The plastic cover of an autoclave door, about 1.6 kg, hangs on two upright 6 mm pins, and a bar must join it to them and keep the pivots in line. Each pin stands 5 mm out of the top of a fixed hinge plate, with a clip groove starting 2.3 mm above the plate; the two plates' top faces are 422 mm apart, and upright slots for the plates' screws let each plate be set up to 8 mm higher. From the pins' axis and the lower plate's top face, the cover offers three posts for 3.5 mm screws, 27 mm to the front and 5 mm to the right, at heights of 42, 211 and 380 mm, while its side wall leaves 7 mm to the left. The cover turns 92 degrees on the pins, people pull it with up to 70 N, the air is warm and damp, and 400 are needed a year.

Pivots moulded into the cover would wear, and would shift as the plastic warps. One steel bar holds both at a fixed distance and spreads their load over three posts.

It is a long U of 2 mm 304, laser cut and folded twice, and needs no coating in damp air. The web is 21 mm wide and 424 mm long and lies against the posts, with 3.8 mm holes for their screws. Its left edge is 6 mm from the pivot axis, which leaves 1 mm to the cover's wall.

The two ends fold back by 34 mm and rest on top of the hinge plates. Folding can miss the 422 mm between them by half a millimetre, so the plate that is left with a gap is pushed up against its end before its screws are tightened; then both plates carry the cover's weight. With 2 mm of sheet under a groove that starts at 2.3 mm, the clip leaves 0.3 mm for free turning. The pivot holes are 6.3 mm for 6 mm pins, because two folded ends never line up perfectly.

CAD program (build123d, mm):

```python
"""Cover bar, in its place on the autoclave: x to the right, y to the back, z up.

The pins' axis is at x = 11, y = -19; the lower hinge plate's top face is at z = 78.
"""

from build123d import *

TOP = 541
PLATE = 2
PIVOT = Vector(11, -19)
PIVOT_ZS = (497, 75)
PIVOT_D = 6
BAR_X, BAR_Y, BAR_SCREW_ZS = 16, -46, (120, 289, 458)


def block(x0, x1, y0, y1, z0, z1):
    return Solid.make_box(x1 - x0, y1 - y0, z1 - z0, Plane((x0, y0, z0)))


def rod(d, a, b):
    way = Vector(b) - Vector(a)
    return Solid.make_cylinder(d / 2, way.length, Plane(a, z_dir=way))


def outline(*corners):
    """A face from corners (x, y) or (x, y, radius)."""
    with BuildSketch() as s:
        Polygon(*[c[:2] for c in corners])
        for x, y, r in (c for c in corners if len(c) == 3):
            fillet(s.vertices().sort_by_distance((x, y, 0))[0], r)
    face = s.face()
    return face if face.normal_at().Z > 0 else -face


def pan(length, width, t, right=0, back=0, left=0, front=0):
    """Sheet on z = 0 with walls of these heights folded up, inside radius t."""
    x0, x1, y0, y1 = 2 * t * bool(left), length - 2 * t * bool(right), 2 * t * bool(front), width - 2 * t * bool(back)
    corners = [Vector(x1, y0), Vector(x1, y1), Vector(x0, y1), Vector(x0, y0)]
    with BuildPart() as p:
        add(block(x0, x1, y0, y1, 0, t))
        for high, a, b in zip((right, back, left, front), corners, corners[1:] + corners[:1]):
            if high:
                with BuildSketch(Plane(a, x_dir=(b - a).cross(Vector(0, 0, 1)), z_dir=a - b)):
                    add(outline((-t, 0), (2 * t, 0, 2 * t), (2 * t, high), (t, high), (t, t, t), (-t, t)))
                extrude(amount=-(b - a).length)
    return p.part


def bores(d, axis, spots, start, end):
    """Holes along one axis, at spots given in the two other coordinates."""
    return [rod(d, (*s[:axis], start, *s[axis:]), (*s[:axis], end, *s[axis:])) for s in spots]


low, high = PIVOT_ZS[1] + 3, PIVOT_ZS[0] + 3 + PLATE
with BuildPart() as p:
    add(Plane((BAR_X + 10, BAR_Y, low), (-1, 0, 0), (0, 1, 0)) * pan(21, high - low, PLATE, back=34, front=34))
    add(bores(PIVOT_D + 0.3, 2, [(PIVOT.X, PIVOT.Y)], 0, TOP) + bores(3.8, 1, [(BAR_X, z) for z in BAR_SCREW_ZS], BAR_Y, 0), mode=Mode.SUBTRACT)

result = p.part
```
